A plastic alarm box has to be fixed to the leg of a steel frame, and must come off as a unit. This piece goes between the two. Datum: the centre of the box's back, y upward.

- Box: 60 mm wide, 96 mm high, floor 3 mm thick, about 0.3 kg. Two M3 x 6 screws go in from inside it at (14, -30) and (-14, 30).
- Frame: M5 threads at (-21, 55), (21, 55) and (0, -55). Their button heads are 9.5 mm across and must be reachable with the box in place.
- Two cable glands with 12 mm threads come through the frame at (18, -18) and (18, 6), and reach 3 mm past its front.
- The frame's leg runs from x = -35 to x = 37.
- Indoors, swung about on a hoist. 60 a year.

The box's own screws can be reached only from inside it, so it is first screwed to a plate, and the plate to the frame. I cut it by laser from 4 mm S235 and zinc plate it.

The thickness has two reasons. The M3 screws come 3 mm out of the box's floor and find thread over all of that, and the glands' threads end within the plate, 1 mm short of the box.

It is as wide as the box, 60 mm, and 124 mm high, so it stands out 14 mm above and below. The M5 heads then clear the box by 2.2 mm and can be turned with the box in place. Their holes are 5.5 mm.

The glands pass through 13 mm holes with 0.5 mm to spare all round. The corners have the radius of 4 mm.

The part in FreeCAD (millimetres):

```python
"""Alarm plate. Its back lies on the frame at z = 0; the box's back, where the brief has its datum, lies at z = 4."""

import FreeCAD as App
import Part
from FreeCAD import Vector

M3_D = 3
M5_CLEAR = 5.5
ALARM_W = 60
ALARM_R = 4
ALARM_PLATE_H, ALARM_PLATE_T, ALARM_EARS = 124, 4, [(-21, 55), (21, 55), (0, -55)]
ALARM_FLOOR_SCREWS = [(14, -30), (-14, 30)]
ALARM_ENTRIES = [(18, -18), (18, 6)]
GLAND_ROOM = 13


def drill(points, d):
    """Cutters for through holes of diameter d at these points."""
    return [Part.makeCylinder(d / 2, ALARM_PLATE_T + 2, Vector(x, y, -1)) for x, y in points]


plate = Part.makeBox(ALARM_W, ALARM_PLATE_H, ALARM_PLATE_T, Vector(-ALARM_W / 2, -ALARM_PLATE_H / 2, 0))
corners = [e for e in plate.Edges if e.BoundBox.ZLength > ALARM_PLATE_T / 2]
plate = plate.makeFillet(ALARM_R, corners)

holes = drill(ALARM_EARS, M5_CLEAR) + drill(ALARM_ENTRIES, GLAND_ROOM) + drill(ALARM_FLOOR_SCREWS, M3_D)
plate = plate.cut(Part.makeCompound(holes))

result = plate
Part.show(result)
```
